- Holds the upper end of a coil spring that presses a wheel's swing arm down, and stops the arm's upward travel.
- Datum: top face of a 9.53 mm steel plate, with a 5.5 mm hole under the guide.
- The arm's tail is 12 mm thick, with a 19 mm hole round the guide. Its top lies 31 mm up when level. It rises 13 mm, where it must stop at a tilt of 4.2°, and drops 17.5 mm. Meanwhile the hole shifts 4.6 mm to either side.
- Spring: 25 mm outside, 21 mm inside, 112 mm free, 1.185 N/mm. It stands on the tail and must give 53 N when level.
- A wheel hitting a sill puts an estimated 490 N upward on the stop, at its rim.
- Dry indoor floor; 200 a year.

The spring's force sets the height. 53 N needs 44.5 mm of compression, so the spring is 67.5 mm long and the head's underside lies 98.5 mm above the plate.

Three diameters do the work. The stem is 9 mm, because the 19 mm hole shifts 4.6 mm and then leaves only 0.4 mm beside it. A 19.5 mm shoulder starts 45 mm up. It stops the arm, since by then the hole has moved aside and the rim lands on solid metal, and it guides the spring with 0.75 mm of play all round. The 27 mm head covers the coils.

A blow of 490 N at the shoulder's rim bends and pulls the stem to about 80 MPa beside its M5 thread, which steel bears easily. The steps are turned from free-cutting bar, the foot is tapped for a screw from below, and the piece is zinc plated.

The model, in FreeCAD:

```python
"""Spring guide. Its shoulder stops the swing arm; its head is the spring's upper seat."""

import FreeCAD as App
import Part
from FreeCAD import Vector

PITCH = {2.5: 0.45, 3: 0.5, 4: 0.7, 5: 0.8, 6: 1, 8: 1.25, 12: 1.75}
GUIDE_STOP = 45
GUIDE_SEAT = 98.5
GUIDE_THREAD = 10


def tap(part, d, depth):
    """Blind thread up from the origin, with the tap drill's run-on and point."""
    core, deep = round(d - PITCH[d] + 0.001, 1), depth + 3 * PITCH[d]
    part = part.cut(Part.makeCylinder(d / 2, depth))
    part = part.cut(Part.makeCylinder(core / 2, deep))
    return part.cut(Part.makeCone(core / 2, 0, 0.3 * core, Vector(0, 0, deep)))


def turned(outside, edge=0.5):
    """Revolves steps (diameter, up to z) from z = 0 and breaks their outer corners."""
    points = [Vector(0, 0, 0)]
    low = 0
    for d, top in outside:
        points += [Vector(d / 2, 0, low), Vector(d / 2, 0, top)]
        low = top
    points.append(Vector(0, 0, low))
    broken = []
    for a, b, c in zip([points[-1], *points], points, [*points[1:], points[0]]):
        sharp = b.x > 0 and (b - a).cross(c - b).y < 0 and min((b - a).Length, (c - b).Length) > 2.5 * edge
        broken += [b + (a - b).normalize() * edge, b + (c - b).normalize() * edge] if sharp else [b]
    face = Part.Face(Part.makePolygon([*broken, broken[0]]))
    return face.revolve(Vector(0, 0, 0), Vector(0, 0, 1), 360)


guide = turned([(9, GUIDE_STOP), (19.5, GUIDE_SEAT), (27, GUIDE_SEAT + 4)])
guide = tap(guide, 5, GUIDE_THREAD)

result = guide.removeSplitter()
Part.show(result)
```
